In a robot's wrist, this part takes the drive for the tool's rotation from a gear in the fork's cheek to a bevel pinion inside the tilting hand. It turns on the tilt axis, and levels count outwards from the wrist's centre. The driving gear has 50 teeth of module 1, 20°, profile shift -0.3, and lies 64 mm away at 45 to 55 mm. The bevel pinion has an 8 mm bore with a 0.6 mm flat, and its hub ends at 24 mm, where a 0.5 mm shim follows. Bearings sit at 24 mm (30 x 42 x 7, already pressed into the hand), 35 mm (30 x 47 x 9) and 57 mm (35 x 47 x 7). The part goes in from the side. Torque peaks at 7 N m, in grease. We build 1,000 robots a year with one in each.

The centre distance of 64 mm fixes the wheel at 78 teeth, 10 mm wide, with a shift of +0.3 to match its mate. Gear and shaft are made as one piece, which needs no joint in the narrow cheek. It is turned from 16MnCr5, flatted, hobbed and case-hardened, and the seats are ground afterwards so that they run true with the teeth.

The seats for the two outer bearings are slightly oversize, and these rings are pressed on at the bench. The seat for the bearing in the hand is 8 µm under 30 mm, so it slides in without force on the balls.

An 8 mm stub with a flat drives the bevel pinion. In torsion alone it sees 16×7,000/(π×8³) = 70 MPa, somewhat more at the flat. The shoulder behind it is at 24.5 mm and leaves room for the shim. The outer end has a 30 mm pocket, 10.5 mm deep.

CAD program (build123d, mm):

```python
"""Turn wheel."""

import math
from collections import namedtuple
from build123d import *

Ring = namedtuple("Ring", "bore outside width")
Gear = namedtuple("Gear", "module teeth shift start end taper play", defaults=(0, 0.04))  # play: the share of the module that comes off each tooth
Round = namedtuple("Round", "outer inner lead", defaults=((), 0.4))  # steps (diameter, from, to) along z; lead-in chamfer


def polar(radius, angle, about=(0, 0)):
    return about[0] + radius * math.cos(math.radians(angle)), about[1] + radius * math.sin(math.radians(angle))


def corners(u0, u1, v0, v1, r):
    """The discs of a rectangle with round corners."""
    return [(u0 + r, v0 + r, r), (u1 - r, v0 + r, r), (u1 - r, v1 - r, r), (u0 + r, v1 - r, r)]


def tooth_heights(gear):
    """Addendum and dedendum in modules; tapered teeth are stubs, which keeps a land on their thin end."""
    return (0.85, 1.15) if gear.taper else (1, 1.25)


def tip(gear):
    return gear.module * (gear.teeth + 2 * (tooth_heights(gear)[0] + gear.shift))


def journal(bore):
    """The shaft's diameter in a bearing: m5, and n6 for the large ones."""
    return bore + (0.008 if bore < 12 else 0.012 if bore < 50 else 0.02 if bore < 80 else 0.035)


def easy_journal(bore):
    """The shaft's diameter under a ring that slides on by hand: g5."""
    return bore - 0.008


def backlash(gear):
    """What comes off each tooth at mid-face; a tapered pinion gains what its wheel loses."""
    return gear.play * gear.module


def toothed(gear):
    """The step of a turned blank that takes these teeth."""
    return tip(gear), gear.start, gear.end


SHIM = 0.5  # picked in steps of 0.025 to give a pair of bearings its preload, or a bevel pair its play
PITCH = {3: 0.5, 4: 0.7, 5: 0.8, 6: 1, 8: 1.25, 10: 1.5, 12: 1.75, 16: 2, 20: 2.5, 24: 1.5}
CHEEK_FLOOR = 44
CHEEK_FACE = 57
SIDE_WHEEL, SIDE_IDLER, SIDE_PINION = [Gear(1, *row, play=0.035) for row in ((78, 0.3, 45, 55), (50, -0.3, 45, 55), (14, 0.3, 44, 56))]
HUB_BEARING = Ring(35, 47, 7)
TILT_BEARING = Ring(30, 42, 7)
CHEEK_BEARING = Ring(30, 47, 9)
FLANGE_BEARINGS = (23, 36)
TIGHT = -0.01
Bevel = namedtuple("Bevel", "module teeth mate face bore hub end fit")  # matched pairs; z runs from the cones' apex
HAND_BEVELS = Bevel(1.5, 15, 30, 8, 8, 16, 24, TIGHT), Bevel(1.5, 30, 15, 8, 12, 29, FLANGE_BEARINGS[0] - SHIM, TIGHT)  # 740 N on a tooth at peak torque
FLAT = 0.6  # depth of the driving flat on a shaft
PLANES = {"x": Plane.YZ, "y": Plane.XZ, "z": Plane.XY}
UNIT = {"x": Vector(1, 0, 0), "y": Vector(0, 1, 0), "z": Vector(0, 0, 1)}


def level_plane(axis, level):
    return Plane(UNIT[axis] * level, PLANES[axis].x_dir, PLANES[axis].z_dir)


def spot(axis, at, level, side=1):
    """The place at (u, v) on a level, with its z along the axis or against it."""
    return Plane(level_plane(axis, level).from_local_coords(tuple(at)), PLANES[axis].x_dir, UNIT[axis] * side).location


def belt_line(discs):
    """Arcs and tangents round the discs."""
    if len(discs) == 1:
        return Wire([Edge.make_circle(discs[0][2], Plane((*discs[0][:2], 0)))])
    pairs = list(zip(discs, [*discs[1:], discs[0]]))
    normals = [math.degrees(math.atan2(b[1] - a[1], b[0] - a[0]) - math.acos((a[2] - b[2]) / math.dist(a[:2], b[:2]))) for a, b in pairs]
    edges = []
    for k, (a, b) in enumerate(pairs):
        turn = (normals[k] - normals[k - 1]) % 360
        edges.append(Edge.make_three_point_arc(*(polar(a[2], normals[k - 1] + turn * f, a) for f in (0, 0.5, 1))))
        edges.append(Edge.make_line(polar(a[2], normals[k], a), polar(b[2], normals[k], b)))
    return Wire(edges)


def outline(axis, discs, level):
    return level_plane(axis, level) * Face(belt_line(discs))


def prism(axis, discs, a, b):
    with BuildPart() as block:
        extrude(outline(axis, discs, min(a, b)), abs(b - a), dir=UNIT[axis])
    return block.part


def arc_slot(axis, radius, angle, wide, a, b, draft=0):
    """Round-ended, about the origin, to that angle on both sides of u; full size at a."""
    with BuildPart() as block:
        with BuildSketch(Plane(spot(axis, (0, 0), a, 1 if b > a else -1))):
            SlotArc(Edge.make_three_point_arc(*(polar(radius, turn) for turn in (-angle, 0, angle))), wide)
        extrude(amount=abs(b - a), taper=draft)
    return block.part


def revolved(points, blend=0):
    """The (radius, z) section turned about z, its corners off the two ends blended."""
    with BuildPart() as piece:
        with BuildSketch(Plane.XZ) as section_:
            add(Face(Wire.make_polygon(points)))
            if blend:
                low, high = min(z for _, z in points), max(z for _, z in points)
                fillet([v for v in section_.vertices() if v.X > 0 and low < v.Y < high], blend)
        revolve(axis=Axis.Z)
    return piece.part


def dome(points, blend=0):
    return revolved([(0, points[0][1]), *points, (0, points[-1][1])], blend)


def contour(steps, lead, way):
    """(radius, z) along the steps of a shaft (way 1) or a bore (way -1), each outer corner chamfered."""
    radii = [[d / 2 for d in (step[0] if isinstance(step[0], tuple) else step[:1] * 2)] for step in steps]
    points = []
    for k, ((r0, r1), (_, z0, z1)) in enumerate(zip(radii, steps)):
        c = min(lead, (z1 - z0) / 3, r0)
        before = k == 0 or way * (r0 - radii[k - 1][1]) > c + 0.1
        after = k == len(steps) - 1 or way * (r1 - radii[k + 1][0]) > c + 0.1
        points += [(r0 - way * c, z0), (r0, z0 + c)] if before and c else [(r0, z0)]
        points += [(r1, z1 - c), (r1 - way * c, z1)] if after and c else [(r1, z1)]
    return [p for k, p in enumerate(points) if not k or p != points[k - 1]]


def involute(gear, level, count):
    """(radius, half the tooth's angle) up a 20 degree flank."""
    m, z, pressure = gear.module, gear.teeth, math.radians(20)
    pitch = m * z / 2
    base, root, top = pitch * math.cos(pressure), pitch + m * (gear.shift - tooth_heights(gear)[1]), tip(gear) / 2
    thick = m * (math.pi / 2 + 2 * gear.shift * math.tan(pressure)) - backlash(gear) + gear.taper * (level - (gear.start + gear.end) / 2)

    def half(r):
        roll = math.acos(min(base / r, 1))
        return math.degrees(thick / (2 * pitch) + math.tan(pressure) - pressure - math.tan(roll) + roll)

    return [(r, half(r)) for r in (root + (top - root) * k / (count - 1) for k in range(count))]


def tooth_outline(gear, level):
    """The teeth at one level, with a gap on +x."""
    z, edges = gear.teeth, []
    arcs = 2 if z < 30 else 1
    points = involute(gear, level, 2 * arcs + 1)
    for k in range(z):
        mid = 360 * (k + 0.5) / z
        up, down = [polar(r, mid - half) for r, half in points], [polar(r, mid + half) for r, half in points[::-1]]
        for flank, onward in ((up, down[0]), (down, polar(points[0][0], mid + 360 / z - points[0][1]))):
            edges += [Edge.make_three_point_arc(*flank[2 * i:2 * i + 3]) for i in range(arcs)] + [Edge.make_line(flank[-1], onward)]
    return Pos(0, 0, level) * Face(Wire(edges))


def teeth(gear):
    with BuildPart() as rim:
        if gear.taper:
            loft([tooth_outline(gear, level) for level in (gear.start, gear.end)], ruled=True, clean=False)
        else:
            extrude(tooth_outline(gear, gear.start), gear.end - gear.start, dir=(0, 0, 1), clean=False)
    return rim.part


def geared(shape, gear):
    """A turned piece with teeth on one step."""
    with BuildPart() as piece:
        add(teeth(gear))
        for side in ([p for p in contour(shape.outer, shape.lead, 1) if p[1] <= gear.start][:-1], [p for p in contour(shape.outer, shape.lead, 1) if p[1] >= gear.end][1:]):
            if side:
                add(dome(side))
        if shape.inner:
            add(dome([p for p in contour(shape.inner, shape.lead, -1) if p[0]]), mode=Mode.SUBTRACT)
    return piece.part


Setup = namedtuple("Setup", "name axis side features")  # side: the end of the axis that the tools come from
Flat = namedtuple("Flat", "name discs start level")
Bore = namedtuple("Bore", "name at d start level cored fit", defaults=(0, True))  # cored: the hole that is there before
Groove = namedtuple("Groove", "name radius angle wide start level")
LEAD = 0.5


def pilot_hole(holes):
    """Diameter and full depth of the drill that goes first."""
    depth = abs(holes.level - holes.start)
    if holes.kind == "tap":
        return math.ceil(round((holes.d - PITCH[holes.d]) * 10, 3)) / 10, depth + 3 * PITCH[holes.d]
    return (round(holes.d - 0.2, 1), depth + (holes.point == 140)) if holes.kind == "ream" else (holes.d, depth)


def hole_shape(holes):
    """One hole, from z = 0 downward."""
    r, depth, (drill, deep) = holes.d / 2, abs(holes.level - holes.start), pilot_hole(holes)
    if holes.kind == "sink":
        return dome([(r, -depth), (r, 0)])
    if holes.kind == "countersink":
        return revolved([(0, 0), (0, -r), (r, 0)])
    step = [(drill / 2, -deep), (drill / 2, -depth)] if deep > depth else []
    return revolved([(0, 0), (0, -deep - drill / 2 / math.tan(math.radians(holes.point / 2))), *step, (r, -depth), (r, 0)])


def driving_flats(*flats):
    """A flat on the +x side for each (diameter, from, to)."""
    return [Setup("flats", "x", 1, [Flat("driving flat", corners(-9, 9, a, b, 3), d / 2, d / 2 - FLAT) for d, a, b in flats])]


HAND_STUB = (16, HAND_BEVELS[0].end + SHIM)
TILT_SCREW_SEAT = 53.5
HUB_END = CHEEK_FACE + HUB_BEARING.width
WHEEL_HUB = [(36, CHEEK_FLOOR, SIDE_WHEEL.start), toothed(SIDE_WHEEL), (38.5, SIDE_WHEEL.end, CHEEK_FACE), (journal(HUB_BEARING.bore), CHEEK_FACE, HUB_END)]
WHEEL_POCKET = (30, TILT_SCREW_SEAT, HUB_END)
TURN_WHEEL = Round([(journal(HAND_BEVELS[0].bore), *HAND_STUB), (easy_journal(TILT_BEARING.bore), HAND_STUB[1], 34), (journal(CHEEK_BEARING.bore), 34, CHEEK_FLOOR), *WHEEL_HUB],
                   [(0, HAND_STUB[0], TILT_SCREW_SEAT), WHEEL_POCKET])
TURN_WHEEL_CUTS = driving_flats((HAND_BEVELS[0].bore, HAND_STUB[0] - 4, HAND_STUB[1]))
blank = geared(TURN_WHEEL, SIDE_WHEEL)
setups = TURN_WHEEL_CUTS

with BuildPart() as piece:
    add(blank)
    for _, axis, side, features in setups:
        for f in features:
            if isinstance(f, Flat):
                add(prism(axis, f.discs, f.start + side, f.level), mode=Mode.SUBTRACT, clean=False)
            elif isinstance(f, Groove):
                add(arc_slot(axis, f.radius, f.angle, f.wide, f.start + side, f.level), mode=Mode.SUBTRACT, clean=False)
            elif isinstance(f, Bore):
                r, lead = f.d / 2, LEAD * f.fit
                with Locations(spot(axis, f.at, f.start, side)):
                    add(dome([(r, -abs(f.level - f.start)), (r, -LEAD), (r + lead, 0)] if lead else [(r, -abs(f.level - f.start)), (r, 0)]), mode=Mode.SUBTRACT, clean=False)
            else:
                with Locations(*[spot(axis, p, f.start, side) for p in f.points]):
                    add(hole_shape(f), mode=Mode.SUBTRACT, clean=False)

result = piece.part
```
